Eight upright steel fingers, 12 mm square and 90 apart, are tied into a rake by this part, which spans two arms of a bag gripper. From its middle, the arms stand at 265 either way; each is 15 thick with a notch 25.5 high, and an M8 screw comes through the notch's floor and stands 11 out of it. The fingers' centre lines lie 20 in front of those floors, each finger has an M5 thread facing the bar, and none may twist when a bag drags on it. In a jam the fingers push with 1,600 N square to the bar, shared among them or at worst all on one, and production takes 160 bars a year.

One screw a finger won't stop it from twisting, so each finger lies in a milled seat, 12.2 wide and 6 deep. That puts half the finger inside the bar and makes the bar 20 thick, with its back on the notch floors. The height is 25, for the 25.5 notch.

The weakest section is a seat with its 5.5 screw hole: (25 − 5.5) × 14² / 6 = 637 mm³. Shared by eight fingers, 1,600 N makes 107 MPa there. All on one middle finger it makes 206 N m, or 323 MPa, past the 276 that 6061 bears. The bar may then take a set, but flat bar is cheap. The length, 662, carries 10 mm past the outermost fingers. The M8 threads are blind, 14 deep for 11 mm of screw, and their drill point stops 1 mm short of the front face. Seats and through holes are cut from one side, the M8 threads from the other.

The model, in CadQuery:

```python
"""Finger bar. The face with the fingers' seats is z = 0."""

import math
import cadquery as cq

CLEAR = {3: 3.4, 4: 4.5, 5: 5.5, 6: 6.6, 8: 9, 10: 11, 12: 13.5}  # clearance holes, ISO 273 medium
PITCH = {3: 0.5, 4: 0.7, 5: 0.8, 6: 1, 8: 1.25, 10: 1.5, 12: 1.75}
TAP_DRILL = {3: 2.5, 4: 3.3, 5: 4.2, 6: 5, 8: 6.8, 10: 8.5, 12: 10.2}
ARM_Y = 265
BAR_L = 662
BAR_H = 25
BAR_T = 20
BAR_TAP = 14
SEAT_PLAY = 0.2
FINGER, FINGER_PITCH, FINGER_COUNT, FINGER_SEAT = 12, 90, 8, 6


def turned(points):
    """A solid of revolution about z, from (radius, z) points."""
    return cq.Workplane("XZ").polyline(points).close().revolve(360, (0, 0), (0, 1))


def blind_tap(d, depth):
    """What a blind tapped hole takes away below z = 0: the thread, and the core drilled three pitches deeper."""
    core, end = TAP_DRILL[d] / 2, depth + 3 * PITCH[d]
    return turned([(0, 0), (d / 2, 0), (d / 2, -depth), (core, -depth), (core, -end), (0, -end - core * math.tan(math.radians(20)))])


bar = (
    cq.Workplane("XY")
    .rect(BAR_L, BAR_H)
    .extrude(-BAR_T)
    .rarray(FINGER_PITCH, 1, FINGER_COUNT, 1)
    .rect(FINGER + SEAT_PLAY, BAR_H)
    .cutBlind(-FINGER_SEAT)
    .rarray(FINGER_PITCH, 1, FINGER_COUNT, 1)
    .hole(CLEAR[5])
)

tap = blind_tap(8, BAR_TAP).rotate((0, 0, 0), (1, 0, 0), 180)
for x in (-ARM_Y, ARM_Y):
    bar = bar.cut(tap.translate((x, 0, -BAR_T)))

result = bar
```
